Needed: 300 gears a year for the waist drive of a robot arm. A motor pinion turns the gear, and the gear turns the hollow input shaft of a reducer.

Datum: the shaft's flange face, heights away from the reducer.
- Shaft: 60 mm pilot, 4 mm high; flange 86 mm across with six M5 threads on a 74 mm circle.
- Pinion: 29 teeth, module 1.5, 20° pressure angle, thinned by 0.06 mm, 93 mm from the shaft's axis, its teeth reaching from −1 to 13 mm.
- The housing's roof is 17 mm above the datum.
- Motor torque 4.8 N m continuous, 12 N m peak; the gear turns at up to 1,180 rpm in grease.
- Backlash of about 0.1 mm, with no adjustment at assembly.

A 93 mm centre distance with 29 teeth on the pinion leaves 2 × 93 / 1.5 − 29 = 95 teeth here, 145.5 mm over the tips. The teeth are thinned by 0.06 mm, as the pinion's are, so the mesh has 0.06 + 0.06 = 0.12 mm of play without being set.

The face is 12 mm wide and stays within the pinion's 14. At peak the tooth force is 12 / 0.02175 = 552 N, and bending is about 552 / (12 × 1.5 × 0.45) = 68 MPa. Quenched and tempered 42CrMo4 carries that easily. It can be hobbed in that state, so no later hardening distorts the teeth.

Screw heads 5 mm high on a 12 mm gear would touch the roof at 17. The six holes are therefore counterbored 6 mm deep. The bore is 60.03 mm, a close fit that centres the gear on the pilot. The blank is turned, counterbored and then hobbed.

CAD program (FreeCAD, mm):

```python
"""J1 centre gear."""

import math
import FreeCAD as App
import Part
from FreeCAD import Vector

LEAD_IN = 0.5
PLAY = 0.03
CLEARANCE = 5.5  # M5
COUNTERBORE = 10


def polar(radius, angle):
    return Vector(radius * math.cos(math.radians(angle)), radius * math.sin(math.radians(angle)), 0)


def ring_of(pcd, count, start=0):
    return [polar(pcd / 2, start + 360 * k / count) for k in range(count)]


MODULE = 1.5
WHEEL = 95
BACKLASH = 0.06  # by which each gear's teeth are thinned
GEAR_FACE = 12
GRIP = 6  # from the tapped face to the heads


def teeth(module, count, backlash):
    """Involute teeth, 20 degrees, the first on +x."""
    pitch = module * count / 2
    base, root, tip = pitch * math.cos(math.radians(20)), pitch - 1.25 * module, pitch + module

    def involute(r):
        a = math.acos(min(base / r, 1))
        return math.tan(a) - a

    def half(r):
        return math.degrees((math.pi * module / 2 - backlash) / (2 * pitch) + involute(pitch) - involute(r))

    radii, edges = (root, pitch - 0.15 * module, tip), []
    for k in range(count):
        a = 360 * k / count
        up = [polar(r, a - half(r)) for r in radii]
        down = [polar(r, a + half(r)) for r in radii[::-1]]
        edges += [
            Part.Arc(*up).toShape(),
            Part.LineSegment(up[-1], down[0]).toShape(),
            Part.Arc(*down).toShape(),
            Part.LineSegment(down[-1], polar(root, a + 360 / count - half(root))).toShape(),
        ]
    return Part.Face(Part.Wire(edges))


WHEEL_PILOT = 60
bore = (WHEEL_PILOT + PLAY) / 2
tip = MODULE * (WHEEL + 2) / 2

# Half the turned blank, as (r, z); its outer chamfers run on past the tips of the teeth
profile = [
    (bore + LEAD_IN, 0),
    (tip - LEAD_IN, 0),
    (tip + LEAD_IN, 2 * LEAD_IN),
    (tip + LEAD_IN, GEAR_FACE - 2 * LEAD_IN),
    (tip - LEAD_IN, GEAR_FACE),
    (bore + LEAD_IN, GEAR_FACE),
    (bore, GEAR_FACE - LEAD_IN),
    (bore, LEAD_IN),
]
# Drawn on -x, where the seam falls in a gap between two teeth
section = Part.Face(Part.makePolygon([Vector(-r, 0, z) for r, z in profile + profile[:1]]))
blank = section.revolve(Vector(0, 0, 0), Vector(0, 0, 1), 360)

gear = teeth(MODULE, WHEEL, BACKLASH).extrude(Vector(0, 0, GEAR_FACE)).common(blank)

holes = []
for spot in ring_of(74, 6):
    holes.append(Part.makeCylinder(CLEARANCE / 2, GEAR_FACE, spot))
    holes.append(Part.makeCylinder(COUNTERBORE / 2, GEAR_FACE - GRIP, spot + Vector(0, 0, GRIP)))

result = gear.cut(holes)
Part.show(result)
```
